A floor-cleaning robot has two keys, home and power, side by side in its top panel. One piece must cover both, pass each press to its own switch, and keep drips out. Heights run down from the panel's top face.

- Panel: 2 mm thick, with an opening of 51.6 × 17.6 mm, corner radius 7.3 mm.
- Under it, at 3.5 mm, lies a deck 2.5 mm thick, with two 9 mm holes on 25 mm centres, symmetrical about the opening.
- Two push switches stand below these holes, their buttons at 6.95 mm. They need about 0.25 mm of stroke and must not be touched at rest.
- Pressed by thumb, often wet; water with detergent; 5 to 40 °C.
- Panel and deck close on the piece from above and below.
- 50,000 a year.

One soft piece can be seal, spring and both keys, so I press it in silicone, which stays elastic and stands detergent. A flange of 58 × 24 mm fills the 1.5 mm between panel and deck and reaches 3.2 mm beyond the opening all round. That holds the piece without screws. Alone it wouldn't surely keep drips out, though: the flange is only as thick as the gap, so nothing squeezes it, and water with detergent would creep through whatever the tolerances leave open. So a thin line of neutral-curing silicone adhesive goes on the flange's top before the panel is fitted, all round along the outer edge and clear of the web. Still soft when the panel closes, it fills what is open and pushes on nothing. Once cured it ties the piece to the panel, so the two come off together. A moulded bead wouldn't do: the flange already fills the gap, and the 2 mm panel, whose nearest screws are 96 mm apart, would bow up before the bead was pressed flat.

The cap is 51 × 17 mm, 0.3 mm clear of the opening on each side, and stands 0.2 mm proud so that a thumb finds it. Round its foot the flange thins to a web 0.5 mm thick and 1 mm wide. This web bends, while the cap, 2.7 mm thick, tilts toward the pressed side.

Two plungers, 4 mm across at the tip, pass the deck's holes and end 0.2 mm above the switches. With the switch's stroke, a press of about 0.45 mm works. A groove 0.3 mm deep marks the border between the keys.

CAD program (CadQuery, mm):

```python
"""Keypad. Z runs up from the floor: the panel's top face is at z = 84, the middle of its opening at x = 0, y = -126."""

import math
import cadquery as cq

WALL = 2
DECK_Z = 80.5
TOP_Z = 84
BUTTON_Y = -126
BUTTON_L = 51
BUTTON_W = 17
BUTTON_PITCH = 25
KEY_BOARD_Z = 70.4


def pad(width, height, r, z0, z1):
    """A plate with rounded corners from z0 up to z1, centred on the buttons."""
    return (
        cq.Workplane("XY", origin=(0, BUTTON_Y, z0))
        .rect(width, height)
        .extrude(z1 - z0)
        .edges("|Z")
        .fillet(r)
    )


def boss(z0, z1, d, draft):
    """A round post from z0 to its tip of diameter d at z1."""
    base = d / 2 + abs(z1 - z0) * math.tan(math.radians(draft))
    return (
        cq.Workplane("XZ")
        .polyline([(0, z0), (base, z0), (d / 2, z1), (0, z1)])
        .close()
        .revolve(360, (0, 0), (0, 1))
    )


flange = pad(BUTTON_L + 7, BUTTON_W + 7, 9, DECK_Z, TOP_Z - WALL)  # silicone adhesive along its top's outer edge seals it to the panel
button = pad(BUTTON_L, BUTTON_W, 7, TOP_Z - WALL, TOP_Z + 0.2).faces(">Z").edges().fillet(0.5)
web = pad(BUTTON_L + 2, BUTTON_W + 2, 8, DECK_Z, DECK_Z + 1)  # the web that flexes
groove = cq.Workplane("XY", origin=(0, BUTTON_Y, TOP_Z - 0.1)).rect(0.6, 7).extrude(1)
plunger = boss(DECK_Z + 1, KEY_BOARD_Z + 1.6 + 5.25, 4, 2)  # plungers, 0.2 clear of the switches

keypad = flange.union(button).cut(web).cut(groove)
for side in (1, -1):
    keypad = keypad.union(plunger.translate((side * BUTTON_PITCH / 2, BUTTON_Y, 0)))

result = keypad
```
